The table of a stone router has a floor in two parts, lying under its deck boards. This is the larger part. Two PVC deck boards, 450 mm wide and 20 mm thick, and an edge strip 38 mm wide and as thick are glued on it over its whole length, and lift out with it.

Positions are across the table from its centre line. The table is 2970 mm long and its left edge is at −785. Lengthwise bearers, 80 mm wide with 12 mm edge radii, support it at −729, −243 and +243. Above each runs a clamping track. M5 screws go down through track and floor into the bearer, 20 in a row, 150 mm apart, and may stand 1 mm off along the row.

The two parts meet under the track at +243. That one row of screws must hold both, yet either part must lift out by itself once the tracks are off.

Stone loads it with 5.3 kPa. Sag between bearers should stay below 0.5 mm. Slurry drips through. We build 200 a year.

Sag sets the thickness. Between the bearers' flat tops 430 mm is free, and a strip of 8 mm steel sags about 0.3 mm there under 5.3 kPa. At 4 mm it would be eight times that. Mild steel S235 is stiff enough and cheap at this size. Two coats of epoxy paint, on edges and in holes too, keep the slurry off it. There are no threads to leave bare.

The joint is the real problem, as one row of screws has to hold two plates. The edge ends 1 mm short of the joint line. Round lugs of 24 mm reach over it at every second screw. Between them, hollows of 28 mm leave room for the other plate's lugs with a 2 mm gap. Both plates lie in one plane, and each lifts straight up. Laser cutting makes this edge as easily as a straight one.

Holes of 8 mm give the M5 screws 1.5 mm each way. The plate weighs about 190 kg, and the boards glued on it add about 80 kg, so lifting it out takes a hoist and slings good for at least 270 kg.

CAD program (FreeCAD, mm):

```python
"""Backing plate."""

import math

import FreeCAD as App
import Part
from FreeCAD import Vector

TABLE_W = 1570
TABLE_L = 2970
BACKING_T = 8
BACKING_HOLE_D = 8
BACKING_LUG_D = 24
TRACK_PITCH = 486
TRACK_SCREWS = 20
TRACK_SCREW_PITCH = 150
TRACK_XS = [(k - 1.5) * TRACK_PITCH for k in range(4)]
SEAM = 2
SIDES = (-1, 1)


def row(count, pitch, middle=0):
    return [middle + (k - (count - 1) / 2) * pitch for k in range(count)]


def grid(xs, ys, zs):
    return [(x, y, z) for x in xs for y in ys for z in zs]


k = 0

s, joint, ys = SIDES[k], TRACK_XS[2], row(TRACK_SCREWS, TRACK_SCREW_PITCH)
outer = s * TABLE_W / 2
seam_x = joint + s * SEAM / 2
y0, y1 = row(2, TABLE_L)

# The seam edge, with lugs and clearances for the other plate's lugs in turn
edges = []
last = Vector(seam_x, y0, 0)
for i, y in enumerate(ys):
    if i % 2 == k:
        r = BACKING_LUG_D / 2
        tip = joint - s * r
    else:
        r = BACKING_LUG_D / 2 + SEAM
        tip = joint + s * r
    half = math.sqrt(r**2 - (SEAM / 2) ** 2)
    start, end = Vector(seam_x, y - half, 0), Vector(seam_x, y + half, 0)
    edges.append(Part.LineSegment(last, start).toShape())
    edges.append(Part.Arc(start, Vector(tip, y, 0), end).toShape())
    last = end

# The three straight sides
for point in (
    Vector(seam_x, y1, 0),
    Vector(outer, y1, 0),
    Vector(outer, y0, 0),
    Vector(seam_x, y0, 0),
):
    edges.append(Part.LineSegment(last, point).toShape())
    last = point

plate = Part.Face(Part.Wire(edges)).extrude(Vector(0, 0, BACKING_T))
holes = [
    Part.makeCylinder(BACKING_HOLE_D / 2, BACKING_T + 2, Vector(x, y, z))
    for x, y, z in grid(TRACK_XS, ys, [-1])
]

result = plate.cut(holes)
Part.show(result)
```
